- Lid plate of the air shower cabinet in which the 400 V supply arrives. One per machine, 100 a year.
- Positions are from the cabinet's mid-length and from its chamber face.
- It closes a sheet-metal body 1000 mm long and 380 deep, whose upright edges end at 2078.8 mm above the site floor. The body's corners are rounded by 4.5 mm.
- M10 eye bolts pass through it for craning, 421.7 mm to each side of mid-length and 190 deep. Each pulls 700 N, which steel bridges just below carry into the cabinet's walls.
- The supply cable comes from above through an M16 gland. The main switch's terminals are 455 mm right of mid-length, seen from the chamber, and 85 deep, with their entry about 245 mm below this plate.
- Two switchgear posts end beneath it.
- Fitters handle the cabinet by its top edges.
- Indoors; wiped with 70% isopropanol.

The bridges take the crane's pull, so this plate only has to close the cabinet, steady two posts and hold a cable gland. Flat 1.21 mm sheet does that, at 1.0 x 0.38 m x 1.21 x 7.85 = 3.6 kg. It needs no folds, because the body's upright edges support it all round.

The outline is that of the body, 1000 x 380 mm with 4.5 mm corners, so the weld seam follows one edge and no sharp corner stands out. The upper edge is broken by 0.3 mm for the hands that hold it.

Two 11 mm holes let the M10 eye bolts through to the bridges. The 16.3 mm gland hole sits directly above the main switch's terminals, at 455 and 85 mm, so the supply cable drops straight to them.

Galvanised DX51D matches the rest of the welded cabinet and is powder coated with it. The plate is laser-cut, which suits 100 a year.

The part in build123d (millimetres):

```python
"""Mains top."""

from build123d import *

LIGHT = 1.21
SHEET = 1.52
CLEAR = {3: 3.4, 4: 4.5, 5: 5.5, 6: 6.6, 8: 9, 10: 11}
EDGE_BREAK = 0.3  # of cut edges that a hand meets
DEPTH = 2000
MODULE = DEPTH / 2
CABINET = 380
LONG_R = 3  # inside radius of the long folds
PARTITION_X = 345
CABLE_BAY = (PARTITION_X, MODULE / 2 - SHEET)
LIFTING_X = sum(CABLE_BAY) / 2
GLAND_HOLE = 16.3  # M16 cable gland
ISOLATOR_AT = (85, 1800)
GLAND_AT = (455, ISOLATOR_AT[0])


def holes(plane, points, d, reach=4):
    """Round holes that run so far to each side of a plane."""
    with BuildSketch(plane) as sketch:
        with Locations(*points):
            Circle(d / 2)
    extrude(sketch.sketch, amount=reach, both=True, mode=Mode.SUBTRACT)


def break_edges(builder, *ends):
    """Chamfers the edges of a part's lowest (0) or highest (-1) face."""
    chamfer([edge for end in ends for edge in builder.faces().sort_by(Axis.Z)[end].edges()], EDGE_BREAK)


def cabinet_plate(t):
    with BuildSketch() as plate:
        with Locations((0, CABINET / 2)):
            RectangleRounded(MODULE, CABINET, LONG_R + SHEET)
    extrude(plate.sketch, amount=t)


def make_cabinet_top():
    with BuildPart() as top:
        cabinet_plate(LIGHT)
        break_edges(top, -1)
        holes(Plane.XY, [(s * LIFTING_X, CABINET / 2) for s in (-1, 1)], CLEAR[10])
    return top.part


with BuildPart() as top:
    add(make_cabinet_top())
    holes(Plane.XY, [GLAND_AT], GLAND_HOLE)

result = top.part
```
